Near its long edges, a steel magnet plate of 1442 x 1142 x 4 mm needs stiffening while it is torn off a layer of cans. The pull is 13 kN, spread evenly over the plate. Two cross ribs, 10 mm thick and 35 mm high, stand on the plate at x = ±319 from its middle and carry it; they may be notched from above to half their height. The stiffener runs along x at y = 500. A fixed block reaches out to y = 490.5, and when the plate is up only 39 mm is free above it. Dry indoor use; two per plate make 100 a year.

The strip of plate that this rib looks after is about 190 mm wide and takes 1.5 N per mm of length. Beyond a cross rib it overhangs 402 mm, which makes 124 N·m at the crossing.

I choose S355, 6 mm thick and 35 mm high, welded to the plate so that the plate works as its flange. At the crossing a slot removes the lower 17.5 mm, and the section that remains sees about 54 MPa. The slot is 10.6 mm wide, with play for rolled plate thickness, and drops into the cross rib's half lap, where it is welded.

The 35 mm height leaves 4 mm above the raised rib. Over the last 250 mm it tapers to 12 mm, since the moment falls to nothing at the tip. The rib is 1400 mm long and flat, so the laser cuts it complete.

CAD program (FreeCAD, mm):

```python
"""Outer rib, lying flat: x counts from its middle, y is the height above the magnet plate. It sits in the cross ribs' half laps, and is welded there; the plate is clamped up to the ribs for welding."""

import math
import FreeCAD as App
import Part
from FreeCAD import Vector

RIB_H, RIB_TIP_H, RIB_TAPER = 35, 12, 250
RIB_PLAY = 0.6  # in a slot, for the rolled plate's thickness
CROSS_RIB_T = 10
CROSS_RIB_X = 319
LONG_RIB = 1400
OUTER_RIB_T = 6
BRIDGE_R = 20  # from the bridge over a cross rib, which this rib does without; here it rounds the corners where the tapers start
t = OUTER_RIB_T
slot_h = RIB_H / 2

tip = LONG_RIB / 2
taper_x = tip - RIB_TAPER
angle = math.atan2(RIB_H - RIB_TIP_H, RIB_TAPER)
setback = BRIDGE_R * math.tan(angle / 2)  # from the corner to the ends of its arc

# up the right end, then the arc's start, middle and end
half = [
    Vector(tip, 0, 0),
    Vector(tip, RIB_TIP_H, 0),
    Vector(taper_x + setback * math.cos(angle), RIB_H - setback * math.sin(angle), 0),
    Vector(taper_x - setback + BRIDGE_R * math.sin(angle / 2), RIB_H - BRIDGE_R + BRIDGE_R * math.cos(angle / 2), 0),
    Vector(taper_x - setback, RIB_H, 0),
]
left = [Vector(-p.x, p.y, 0) for p in half]
outline = Part.Wire(
    Part.makePolygon([left[2], left[1], left[0], half[0], half[1], half[2]]).Edges
    + [
        Part.Arc(half[2], half[3], half[4]).toShape(),
        Part.LineSegment(half[4], left[4]).toShape(),
        Part.Arc(left[4], left[3], left[2]).toShape(),
    ]
)
rib = Part.Face(outline).extrude(Vector(0, 0, t))

slot_w = CROSS_RIB_T + RIB_PLAY
for x in (-CROSS_RIB_X, CROSS_RIB_X):
    rib = rib.cut(Part.makeBox(slot_w, 2 * slot_h, t, Vector(x - slot_w / 2, -slot_h, 0)))

result = rib
Part.show(result)
```
